Join a stepper's shaft to a lead screw. Measure from the motor's face.

The shaft is 5 mm in diameter and ends at 18 mm; its outer 15 mm has a flat 2 mm off the axis. A pilot ring stands 2 mm high round its foot. The lead screw is 8 mm in diameter and starts at 18.5 mm, with a 1.3 mm chamfer. Its first 7 mm has a flat 2.8 mm off the axis.

Moving parts close round the joint at the end of travel: it has a 15.5 mm bore to turn in, and must end before 28.5 mm. Nothing may stick out of it.

It passes 0.26 N·m and 150 N of thrust both ways, and is the screw's only axial hold. Any axial give shows up in the work. The customer fits it with a hex key. We use 15,000 a year.

A flexible coupling would stretch under the thrust, so this one is rigid: a sleeve turned from 6061-T6, 14 mm in diameter and 25 mm long. It starts 2.5 mm from the motor's face, clear of the pilot, and ends at 27.5 mm.

A 5 mm bore runs 16 mm deep and an 8 mm bore meets it from the other end. The lead screw stands on the step between them, so thrust towards the motor doesn't rest on friction at that joint. The screw's chamfer leaves a contact ring only 0.2 mm wide, which sees 150 / 3.27 = 46 MPa; the alloy stands that. Both bores are reamed in one chucking to keep them in line.

One M4 set screw presses on each flat. At 1 N·m it clamps with 1 / (0.2 × 0.004) = 1,250 N, which holds 2 × 0.15 × 1,250 = 375 N against pull. A 4 mm long set screw on the lead screw's flat reaches a radius of 6.8 mm, just inside the 7 mm surface. The two holes are a quarter turn apart.

The model, in CadQuery:

```python
"""Coupling. The motor's end lies on z = 0."""

import cadquery as cq

LEAD_IN = 0.5
SCREW_D = 8
COUPLING_D = 14
COUPLING_L = 25
COUPLING_STEP = 16
COUPLING_SHAFT_SCREW, COUPLING_LEAD_SCREW = 6.5, 20.5
SHAFT_D = 5

coupling = (
    cq.Workplane("XY")
    .circle(COUPLING_D / 2)
    .extrude(COUPLING_L)
    .edges("%CIRCLE")
    .chamfer(LEAD_IN)
)
coupling = (
    coupling.faces("<Z")
    .workplane(origin=(0, 0, 0))
    .hole(SHAFT_D, COUPLING_STEP)
    .faces("<Z")
    .edges(cq.selectors.RadiusNthSelector(0))
    .chamfer(0.3)
)
coupling = (
    coupling.faces(">Z")
    .workplane(origin=(0, 0, COUPLING_L))
    .hole(SCREW_D, COUPLING_L - COUPLING_STEP)
    .faces(">Z")
    .edges(cq.selectors.RadiusNthSelector(0))
    .chamfer(0.3)
)
shaft_screw = (
    cq.Workplane("XZ", origin=(0, 0, COUPLING_SHAFT_SCREW))
    .circle(4 / 2)  # M4
    .extrude(COUPLING_D)
)
lead_screw = (
    cq.Workplane("YZ", origin=(0, 0, COUPLING_LEAD_SCREW))
    .circle(4 / 2)  # M4
    .extrude(COUPLING_D)
)

result = coupling.cut(shaft_screw).cut(lead_screw)
```
